The electronics box on an outdoor rover needs a wall on its left and right, 50 a year, exposed to sun, splashes and knocks. Measured from the rover's middle plane and the deck's top face, the wall stands on a ledge 1.2 mm below that face, which begins with a step at 170.24 mm and ends at the deck's edge at 177 mm; the lid's rim rests 141.8 mm above the deck's top. The front and rear walls are 4.76 mm ABS like the deck, have their outer faces 263 mm apart and reach out to 171.44 mm, and someone leaning on the lid may put 250 N on this wall alone.

The neighbours are ABS, so a wall of the same sheet can be solvent-cemented to them and needs no screws or corner brackets. Plain ABS turns brittle in the sun, so the sheet must be a black, UV-stabilised grade. With its inner face against the deck's step, 4.76 mm sheet ends at 175 mm, 2 mm inside the deck's edge.

The end walls reach 1.2 mm past that inner face. I therefore rout a rebate 4.76 mm wide and 1.2 mm deep at each end. It locates the corner while the cement sets and leaves 3.56 mm of sheet outside it.

The wall is 263 mm long and 143 mm high, from ledge to lid. All 250 N on its top edge make only 250/(263 × 4.76) = 0.2 MPa. Both rebates are on the inner face, so the sheet is routed in one set-up with that face up. The wall is symmetrical end to end, and one piece fits both sides.

CAD program (build123d, mm):

```python
"""Box side, lying as it is routed.

X runs along the wall from its middle, Y up, with the deck's top face at Y = 173, and Z inward from the outer face.
"""

from build123d import *

SIDES = (-1, 1)  # the wall's two ends
SHEET, REBATE = 4.76, 1.2
DECK_Z = 173
BOX_REAR = -172
BOX_FRONT = 91
LID_Z = 318
LID_RIM = 3.2
BOX_WALL = (DECK_Z - REBATE, LID_Z - LID_RIM)


def box(x, y, z, mode=Mode.ADD):
    """Adds or cuts a box between two values on each axis."""
    with Locations((min(x), min(y), min(z))):
        Box(abs(x[1] - x[0]), abs(y[1] - y[0]), abs(z[1] - z[0]), align=Align.MIN, mode=mode)


def both(half):
    return -half, half


CUT = (SHEET - REBATE, SHEET)

half = (BOX_FRONT - BOX_REAR) / 2
with BuildPart() as wall:
    box(both(half), BOX_WALL, (0, SHEET))
    for end in SIDES:
        box((end * half, end * (half - SHEET)), BOX_WALL, CUT, Mode.SUBTRACT)

result = wall.part
```
